A robot's wrist is swung by a small drive further up the forearm, and this bar carries the motion across. It joins two parallel levers of 17 mm radius whose axes are 92 mm apart. On each lever is a shoulder screw, 4.98 mm in diameter and 4 mm long under its head. The levers swing 57.5° to either side of square to the bar. The drive gives 5 N m all day and 14 N m at peak, so the bar pushes or pulls with up to 14 / (17 cos 57.5°), about 1.5 kN. A 10 mm round boss on the wrist's axis stands in the bar's plane. It runs dry, indoors. We fit one per arm, 400 a year.

The bar is phosphor bronze, 3 mm thick, milled flat. Only 4 mm is free under the screw heads, which is tight for flanged bushes, so the bar's own sides brush against levers and heads. At peak the bearings see 1,530 / (5 x 3) = 102 MPa, and about a third of that in steady work. Plain phosphor bronze can't bear that dry: without grease, holes that ran straight on the screws would soon wear, and the wrist would gain play. So a PTFE-lined steel bush without a flange, 5 x 7 x 3 mm and ordered at that length, is pressed into each eye. Such bushes run dry and take about 140 MPa in a slow swing. Their holes are 7 mm H7 and the eyes 12 mm across, which keeps 2.5 mm of bronze round each hole. The model below is the bar without its bushes.

The eyes are 12 mm across, and the bar narrows to 6 mm between them. At the end of the swing its centre line passes 9.1 mm from the wrist's axis. The boss takes 5 mm of that, so a bar 12 mm wide would hit it, while the 6 mm waist clears it by 1.1 mm.

In tension the waist sees 85 MPa. In compression it is the weak spot: a 6 x 3 mm strip of this length buckles at about 1.7 kN, little above the peak push, so that needs a test.

The model, in FreeCAD:

```python
"""Wrist link."""

import math
import FreeCAD as App
import Part
from FreeCAD import Vector

FOREARM = 230
WRIST_UNIT_Z = -138


def polar(radius, angle, centre=(0, 0)):
    return centre[0] + radius * math.cos(math.radians(angle)), centre[1] + radius * math.sin(math.radians(angle))


def belt(*circles):
    """The outline of a belt laid anticlockwise round circles (u, v, radius); a negative radius presses in from outside."""
    normals = []
    for a, b in zip(circles, circles[1:] + circles[:1]):
        normals.append(math.degrees(math.atan2(b[1] - a[1], b[0] - a[0]) - math.acos((a[2] - b[2]) / math.dist(a[:2], b[:2]))))
    corners = []
    for k, (u, v, r) in enumerate(circles):
        start = normals[k - 1]
        sweep = (normals[k] - start) % 360 if r > 0 else -((start - normals[k]) % 360)
        corners.append([Vector(*polar(r, start + sweep * t, (u, v)), 0) for t in (0, 0.5, 1)])
    edges = []
    for here, after in zip(corners, corners[1:] + corners[:1]):
        edges.append(Part.Arc(*here).toShape())
        edges.append(Part.LineSegment(here[-1], after[0]).toShape())
    return Part.Face(Part.Wire(edges))


WRIST_LINK_LONG = FOREARM + WRIST_UNIT_Z

link = belt((0, 0, 6), (12, -13, -10), (WRIST_LINK_LONG - 12, -13, -10), (WRIST_LINK_LONG, 0, 6), (WRIST_LINK_LONG - 12, 13, -10), (12, 13, -10)).extrude(Vector(0, 0, 3))
for x in (0, WRIST_LINK_LONG):
    link = link.cut(Part.makeCylinder(7 / 2, 3, Vector(x, 0, 0)))  # H7, for pressed PTFE-lined bushes 5 x 7 x 3

result = link
Part.show(result)
```
